Design the disc that carries a robot's front wheel on its axle and forms the wheel's visible face. It must come off with one central screw.

Measure from the axle's flange face, outward.

- Axle: 38 mm flange at 0; 18 mm seat up to 28.5; 6 × 6 × 25 key.
- Clamping cap: 40 mm across, with a pilot that goes 5 mm into the bore and must not touch the axle's end. Its screw pulls 12 kN.
- Wheel drum: 2 mm sheet, nose 166.3 mm across, with its end face at 16. It has eight M8 nuts on a 134 mm circle, the first at 12°, and a centre hole of 100 mm.
- Tyre: 216 mm outside diameter; its side face is at 0 and begins at 174.6 mm diameter.

Loads: 265 N at the tyre's middle, 58 mm inboard, plus 265 N sideways at the ground, 108 mm below; 23 N m peak torque, or 26 N m on the larger rear wheel, which gets the same hub. Hubs scrape racks. 400 a year.

The joint at the flange decides the hub. The loads tilt it with 265 N × (58 + 108) mm = 44 N m. Clamped with 12 kN over the 38 mm face, it opens only at about 70 N m, and the pressure is 15 MPa, easy for 6061. Should the clamping slip, the key bears 61 MPa at 26 N m.

The bore is 34 mm long, so the cap's pilot ends 0.5 mm clear of the axle. From there the outside falls as a cone to 112 mm diameter and a flat rim, where the bolt heads sit. The rim is 4 mm thick. Behind the cone I relieve the back out to 80 mm; at least 4 mm of metal remains.

A skirt of 174 mm outside and 167 mm inside reaches back to the tyre's face. It centres the drum and covers its edge.

All of it is turned, then drilled 9 mm for the bolts, broached for the key and polished.

The part in build123d (millimetres):

```python
"""Front hub disc. Z points outward along the axle, whose flange face is at z = 306."""

import math
from dataclasses import dataclass
from build123d import *

tyre_out = 306
disc_face, disc_t, disc_skirt, disc_top, disc_edge = 326, 4, 3.5, 340, 1.5
cap_d = 40
hub_d = 38
hub_root = 2
disc_relief_d = 80
disc_relief = 6
wheel_bolts, bolt_phase = 8, 12


@dataclass(frozen=True)
class Wheel:
    y: float
    d: float
    tyre_in: float
    tread: float
    disc_d: float
    cone_d: float
    bolt_circle: float
    teeth: int
    axle_in: float

    @property
    def z(self):
        return self.d / 2

    @property
    def drum_d(self):
        return self.d - 2 * self.tread

    @property
    def spigot_d(self):
        return self.disc_d - 2 * disc_skirt

    @property
    def pulley_r(self):
        return self.teeth * belt_pitch / (2 * math.pi) - belt_cord

    @property
    def bolts(self):
        return circle_of(self.bolt_circle, wheel_bolts, bolt_phase)


front = Wheel(y=-132, d=216, tyre_in=190, tread=6, disc_d=174, cone_d=112, bolt_circle=134, teeth=27, axle_in=120.5)
wheel_seat = 18
lead_in = 0.5
keyways = {5: (3, 2.3), 6: (3.5, 2.8)}  # DIN 6885: width, then depth in the shaft and in the hub
wheel_key = (6, 25, 320.5, "A")
belt_pitch = 8
belt_cord = 0.686
CLEAR = {3: 3.4, 4: 4.5, 5: 5.5, 6: 6.6, 8: 9, 10: 10.5}


def circle_of(d, count, start=45):
    turns = [math.radians(start + k * 360 / count) for k in range(count)]
    return [(d / 2 * math.cos(a), d / 2 * math.sin(a)) for a in turns]


disc_back = disc_face - disc_t
CUT = Mode.SUBTRACT


def outline(corners, on=Plane.XY):
    """A closed sketch through (u, v) or (u, v, corner radius)."""
    with BuildSketch() as sketch:
        Polygon(*[corner[:2] for corner in corners], align=None)
        for u, v, radius in (corner for corner in corners if len(corner) == 3):
            fillet(sketch.vertices().sort_by_distance((u, v, 0))[0], radius)
    return on * sketch.sketch


def turn(profile, mode=Mode.ADD):
    """Revolves a half section, given as (radius, z), about Z."""
    revolve(outline(profile, Plane.XZ), Axis.Z, mode=mode)


def pad(w, l, r, z0, z1, at=((0, 0),), on=Plane.XY, mode=Mode.ADD):
    """Rectangles with corner radius r, extruded from z0 to z1 above the plane."""
    with BuildSketch(on.offset(z0)) as sketch:
        with Locations(*at):
            RectangleRounded(w, l, r) if r else Rectangle(w, l)
    extrude(sketch.sketch, z1 - z0, dir=on.z_dir, mode=mode)


def pocket(w, l, r, z0, z1, at=((0, 0),), on=Plane.XY):
    pad(w, l, r, z0, z1, at, on, CUT)


def boss(d, z0, z1, at=((0, 0),), on=Plane.XY, mode=Mode.ADD):
    with Locations(*[on.location * Pos(u, v, (z0 + z1) / 2) for u, v in at]):
        Cylinder(d / 2, abs(z1 - z0), mode=mode)


def bore(d, z0, z1, at=((0, 0),), on=Plane.XY):
    boss(d, z0, z1, at, on, CUT)


def hub_keyway(d, width, z0, z1):
    reach = d / 2 + keyways[width][1]
    pocket(reach, width, 0, z0, z1, [(reach / 2, 0)])


def disc_outside(wheel):
    r = wheel.disc_d / 2
    return [(cap_d / 2, disc_top), (wheel.cone_d / 2, disc_face), (r - disc_edge, disc_face), (r, disc_face - disc_edge), (r, tyre_out)]


def disc_inside(wheel):
    """Skirt, the drum's seat, the relief under the cone, and the hub."""
    r, floor = wheel.spigot_d / 2, disc_back + disc_relief
    return [(r + lead_in, tyre_out), (r, tyre_out + lead_in), (r, disc_back), (disc_relief_d / 2, disc_back),
            (disc_relief_d / 2, floor, hub_root), (hub_d / 2, floor, hub_root), (hub_d / 2, tyre_out)]


disc_bore = [(wheel_seat / 2 + lead_in, tyre_out), (wheel_seat / 2, tyre_out + lead_in), (wheel_seat / 2, disc_top - lead_in), (wheel_seat / 2 + lead_in, disc_top)]
wheel = front

with BuildPart() as disc:
    turn(disc_outside(wheel) + disc_inside(wheel) + disc_bore)
    hub_keyway(wheel_seat, wheel_key[0], tyre_out, disc_top)
    bore(CLEAR[8], disc_back, disc_top, wheel.bolts)

result = disc.part
```
